Two folding carbon blades are held between a lower hub and this upper part, on top of a drone's motor. 240 a year.

Datum: the shaft's axis. The blades pivot on M6 bolts 27 mm to each side. Their roots are round, 26 mm across, and lie with plastic washers in an 11 mm gap over the hub's 4 mm floor. They swing back for packing. A block in the middle of the hub fills the gap. Four M4 screws pass through it, 7 mm from the axis along the blades' line and 11 mm across it.

At 3,800 rpm each blade pulls outward with about 2.3 kN, shared between hub and this part. It also lifts with 110 N, some 300 mm from the shaft. Rain and sand hit it at speed.

All the interfaces lie in one plane, so this is a flat plate, laser cut from 3 mm 7075-T6. It measures 80 x 32 mm. Its ends cover the blades' round roots, and the 12 mm corners keep it close to their outline.

Half of one blade's pull is 1.15 kN. The narrowest section is at the M4 holes: 32 - 2 x 4.5 = 23 mm, or 69 mm², which sees 17 MPa. At the pivot the bolt presses the 6.2 mm hole with 64 MPa.

Lift bends the hub by 110 N x 0.29 m = 32 N m. Plate and hub floor are 14.5 mm apart at their middles, so they share it as 2.2 kN of push and pull, 32 MPa here. 7075-T6 yields at about 500.

The plate is symmetrical about both axes, so it can't be fitted the wrong way round. It is tumbled and anodised.

The part in build123d (millimetres):

```python
"""Hub plate."""

from build123d import *

SIDES = (1, -1)
CLEAR = {3: 3.4, 4: 4.5, 5: 5.5, 6: 6.6}
HUB_W = 32
HUB_PLATE_T = 3
PIVOT_R = 27
HUB_SCREWS = [(a * 7, b * 11) for a in SIDES for b in SIDES]
ROOT_W = 26
PIVOT_HOLE = 6.2


def hub_plan():
    with BuildSketch() as s:
        RectangleRounded(2 * PIVOT_R + ROOT_W, HUB_W, 12)
        with Locations(*HUB_SCREWS):
            Circle(CLEAR[4] / 2, mode=Mode.SUBTRACT)
        with Locations(*[(side * PIVOT_R, 0) for side in SIDES]):
            Circle(PIVOT_HOLE / 2, mode=Mode.SUBTRACT)
    return s.sketch


with BuildPart() as p:
    extrude(hub_plan(), HUB_PLATE_T, (0, 0, 1))

result = p.part
```
